The front of a robot's hip drive needs a piece that holds the output bearing and centres the drive in its bracket. Distances run inward from the output face. The bearing's outer ring is split in two, 80 mm across, and lies from 5.5 to 18.5 mm. Behind it come a gear ring's flange, 95 mm across, to 20.5 mm, and then the housing, 102 mm across.

A 60 × 72 × 4 mm shaft seal sits ahead of the bearing. The bracket has an 84 mm bore and bears at 14 mm. Its eight M4 screws, on a 93 mm circle, the first at 22.5 degrees, run on into the housing, which also has two M3 threads on that circle at 90 and 270 degrees for holding the drive together on the bench. A landing with the leg's drive at its peak tips the bearing with about 250 N m. 400 a year, greased inside.

A split outer ring works only if it is pressed shut, so this cover may touch nothing else behind it. Its lip bears on the ring's front at 5.5 mm. It then stays 0.2 mm off the gear flange and 0.4 mm off the housing. The eight mounting screws thus clamp bearing and gear ring together. The landing's 250 N m adds 4 × 250 / (8 × 0.093) = 1,340 N to the worst screw, well below an M4's preload.

Bearing bore, seal bore and 84 mm nose must share one axis, so the cover is turned. The nose's wall round the bearing is only 2 mm, hence 7075. The bracket's bore supports it from outside.

The 102 mm flange is 6.1 mm thick at its rim and 4.3 mm where it steps over the gear ring, with clearance holes for the M4 screws. The heads of two M3 screws are sunk in it, so that they don't hold the bracket off.

The part in FreeCAD (millimetres):

```python
"""Hip front cover."""

import math
import FreeCAD as App
import Part
from FreeCAD import Vector

CLEAR = {2: 2.2, 2.5: 2.7, 3: 3.4, 4: 4.5, 5: 5.5, 6: 6.6}
SINK = {2: 4.3, 2.5: 5, 3: 6, 4: 7.5, 5: 9.5, 6: 11}
SLIP = 0.04
TAKE_UP = 0.2
NOSE_START = 1
RACE_START = 5.5

race, width = 80, 13
seal = (60, 72)
nose, seat = 84, 14
d, circle = 102, 93
m, count, first = 4, 8, 22.5
lid_m = 3
lug = 2
back = RACE_START + width  # behind the output bearing
joint = back + lug  # the housing's front face, on which the gear ring's flange bears


def polar(d, angles):
    return [(d / 2 * math.cos(math.radians(a)), d / 2 * math.sin(math.radians(a))) for a in angles]


def drill(shape, spots, d, start, end):
    return shape.cut([Part.makeCylinder(d / 2, end - start, Vector(x, y, start)) for x, y in spots])


def sink(shape, spots, m, top, seat, end):
    """Counterbored clearance holes."""
    shape = drill(shape, spots, SINK[m], top, seat)
    return drill(shape, spots, CLEAR[m], seat, end)


def chamfered(corners):
    """A turned outline from corners (diameter, z) or (diameter, z, chamfer), as points in the XZ plane."""
    points, out = [Vector(c[0] / 2, 0, c[1]) for c in corners], []
    for k, (c, p) in enumerate(zip(corners, points)):
        if len(c) > 2:
            for q in (points[k - 1], points[(k + 1) % len(points)]):
                out.append(p + (q - p).normalize() * c[2])
        else:
            out.append(p)
    return out


def spin(profile):
    face = Part.Face(Part.makePolygon(profile + [profile[0]]))
    return face.revolve(Vector(0, 0, 0), Vector(0, 0, 1), 360)


def mount_spots():
    return polar(circle, [first + 360 * k / count for k in range(count)])


def lid_spots():
    return polar(circle, (90, 270))


def front_cover_profile():
    """It bears only on the output bearing's split ring, and presses it shut."""
    skirt, face = joint - 2 * TAKE_UP, back - TAKE_UP
    return chamfered([(seal[1], NOSE_START, 0.3), (nose - SLIP, NOSE_START, 0.5), (nose - SLIP, seat),
                      (d, seat, 0.3), (d, skirt, 0.3), (circle + 2 + SLIP, skirt),
                      (circle + 2 + SLIP, face), (race, face, 0.3), (race, RACE_START), (seal[1], RACE_START)])


cover = spin(front_cover_profile())
cover = drill(cover, mount_spots(), CLEAR[m], seat, joint)
cover = sink(cover, lid_spots(), lid_m, seat, seat + lid_m + 0.1, joint)

result = cover.removeSplitter()
Part.show(result)
```
